This part closes the refill pump between its wet housing and its motor, and holds the shaft seal. Take the housing's rim as z = 0, with the motor on the plus side.

The housing's bore is 68 mm. Three screw posts around it leave a radius of 36.4 mm free and end at z = 4, where the motor's flat flange is screwed down on them. The impeller, 60 mm across, turns with its back at z = −8. The shaft is 8 mm and runs at 4,000 rpm. Use a lip seal of 8 × 22 × 7 and an O-ring of 65 × 2.

The pump works at 0.5 bar with mixed farm chemicals. One pump per station makes 1,000 plates a year.

The plate is round, small and needs a true seal seat, so at 1,000 a year it is turned from acetal bar without a mould.

Its flange is 72 mm across and 4 mm thick. It fits between the screw posts and ends level with them, so the motor's flange clamps it without screws of its own.

The spigot is 67.6 mm in the 68 mm bore and 7 mm deep, which leaves 1 mm to the impeller's back. Its O-ring groove has a 65 mm root, so the 2 mm cord is squeezed into 1.5 mm, or by a quarter.

The lip seal goes in from the wet side, into a 22 mm pocket exactly as deep as the seal. Behind it stands a 4 mm shoulder with a 10 mm hole for the shaft. Pump pressure therefore presses the seal against the shoulder. Small chamfers lead seal and spigot in.

The model, in build123d:

```python
"""Refill seal plate."""

from collections import namedtuple
from build123d import *

Pump = namedtuple("Pump", "wheel depth bore motor_d motor_len shaft seal_d hub nut")
REFILL_PUMP = Pump(60, 34, 21, 57, 70, 8, 22, 12, 6)  # 60 L/min against 5 m at 4000 rpm
PUMP_WALL = 3
PUMP_SPIGOT = 7
PUMP_FLANGE = 4
CUT = Mode.SUBTRACT


def level(z):
    return Plane.XY.offset(z)


def facing(at, along, across=None):
    return Plane(at, x_dir=across, z_dir=along)


def outline(points, r=0, on=Plane.XY):
    """A sketch through points, its corners rounded by r or by a point's third number."""
    with BuildSketch() as sketch:
        Polygon(*[p[:2] for p in points], align=None)
        for x, y, *own in points:
            if radius := own[0] if own else r:
                fillet(sketch.vertices().sort_by_distance((x, y, 0))[0], radius)
    return on * sketch.sketch


def discs(d, on=Plane.XY, at=((0, 0),), bore=0):
    with BuildSketch() as sketch, Locations(*at):
        Circle(d / 2)
        if bore:
            Circle(bore / 2, mode=CUT)
    return on * sketch.sketch


def spin(profile, on=Plane.XY, mode=Mode.ADD):
    """Revolves (radius, height) points about a plane's normal."""
    revolve(outline(profile, on=facing(on.origin, -on.y_dir, on.x_dir)), Axis(on.origin, on.z_dir), mode=mode)


def chamber(pump):
    """Radius of the chamber, height of the volute, and the outlet's place."""
    r = pump.wheel / 2 + 4
    return r, PUMP_WALL + pump.depth + PUMP_SPIGOT, (r - pump.bore / 2 - 1, PUMP_WALL + pump.depth / 2)


def seal_plate_sizes(pump):
    """Diameters of the flange, the spigot and its O-ring groove."""
    r = chamber(pump)[0]
    return 2 * r + 4, 2 * r - 0.4, 2 * r - 3


SEAL_W, RING_GROOVE = 7, (2, 2.6)
pump = REFILL_PUMP

flange, spigot, root = seal_plate_sizes(pump)
with BuildPart() as part:
    spin([(pump.shaft / 2 + 1, PUMP_FLANGE), (flange / 2, PUMP_FLANGE), (flange / 2, 0), (spigot / 2, 0), (spigot / 2, 0.6 - PUMP_SPIGOT), (spigot / 2 - 0.6, -PUMP_SPIGOT),
          (pump.seal_d / 2 + 0.5, -PUMP_SPIGOT), (pump.seal_d / 2, 0.5 - PUMP_SPIGOT), (pump.seal_d / 2, SEAL_W - PUMP_SPIGOT), (pump.shaft / 2 + 1, SEAL_W - PUMP_SPIGOT)])
    extrude(discs(flange, level(-RING_GROOVE[0]), bore=root), -RING_GROOVE[1], mode=CUT)

result = part.part
```
